Between a rodless cylinder's yoke and its carriage a coupling must pass on 295 N, or 390 N at peak pressure, both ways at 500 mm/s. From the bore's axis and the yoke's middle, the barrel's underside is 20 mm down; the yoke's foot is 40 mm long, 18.6 mm wide and 20.6 to 24 mm down; a steel band 14 mm wide dips under it to 24.6 mm and is back on the barrel 52 mm each way, where a rubber scraper 3 mm thick must press on it; and the carriage, which begins 13 mm forward, has a slot 28.1 mm wide with its ceiling 29.5 mm down and two M4 threads 15 mm apart, 21 mm forward. Within 13 mm of the axis, nothing else comes nearer than 74 mm along the barrel; 100 a year.

I start from the band, which has to run straight through the coupling. A channel 14.6 mm wide runs the full length, its floor 1.1 mm below the band's lowest point.

The yoke's foot drops into a gap of 40.1 mm. Its shoulders bear on the 2 mm of foot at each side of the channel, 3.4 mm high: 390 N on 13.6 mm² is 29 MPa, easy for 6061-T6. I mill it from bar.

A tang 28 mm wide and 5.5 mm thick reaches into the carriage's slot, so its sides take the thrust. The force enters 21 mm behind the screws, and the 8 N·m at peak loads each of the two, 15 mm apart, with about 550 N.

The body is 116 mm long to hold the scrapers in seats at 54.5 mm, just past the band's hump. Away from the tang the underside is cut back to 8.4 mm of height.

The part in CadQuery (millimetres):

```python
"""Driver."""

import cadquery as cq

CLEAR = {2.5: 2.9, 3: 3.4, 4: 4.5, 5: 5.5, 8: 9}
FAR = 150  # a cut that reaches so far runs out of its piece
ACROSS = (-FAR, FAR)


def span(width, middle=0):
    return middle - width / 2, middle + width / 2


COVER_BAND_W = 14
YOKE_L = 40
YOKE_Z = (-24, 1.5)
CHIN_Z = (-37, -20.6)
DRIVER_L, DRIVER_W, DRIVER_Z, CHANNEL_Z = 116, 20, (-35, CHIN_Z[1]), -25.7
SCRAPER_T, SCRAPER_X, SCRAPER_Z = 3, 54.5, (-26.7, -19.9)  # past each end of its hump a scraper presses the cover band on the barrel
TANG_W, TANG_FRONT, TANG_TOP = 28, -28, -29.5  # the driver's tang lies in a slot under the carriage
DRIVER_SCREWS = [(x, -21) for x in span(15)]


def block(x, y, z):
    """A box between the given limits."""
    return (
        cq.Workplane("XY", origin=(sum(x) / 2, sum(y) / 2, z[0]))
        .rect(x[1] - x[0], y[1] - y[0])
        .extrude(z[1] - z[0])
    )


part = (
    block(span(DRIVER_L), span(DRIVER_W), DRIVER_Z)
    .union(block(span(TANG_W), (TANG_FRONT, 0), DRIVER_Z))
    .edges("|Z")
    .filter(lambda e: abs(e.Center().x) < (TANG_W + 1) / 2)
    .fillet(2.5)
)

# fork
part = part.cut(block(span(YOKE_L + 0.1), ACROSS, (YOKE_Z[0] - 0.3, FAR)))
# band channel
part = part.cut(block(ACROSS, span(COVER_BAND_W + 0.6), (CHANNEL_Z, FAR)))
# tang
part = part.cut(block(ACROSS, (-FAR, -DRIVER_W / 2), (TANG_TOP, FAR)))
# scraper seats
for x in span(2 * SCRAPER_X):
    part = part.cut(block(span(SCRAPER_T + 0.1, x), ACROSS, (SCRAPER_Z[0], FAR)))
# thin ends
for x in ((-FAR, -TANG_W), (TANG_W, FAR)):
    part = part.cut(block(x, ACROSS, (-FAR, TANG_TOP + 0.5)))

# screws
part = part.cut(
    cq.Workplane("XY", origin=(0, 0, DRIVER_Z[0]))
    .pushPoints(DRIVER_SCREWS)
    .circle(CLEAR[4] / 2)
    .extrude(TANG_TOP - DRIVER_Z[0])
)

result = part
```
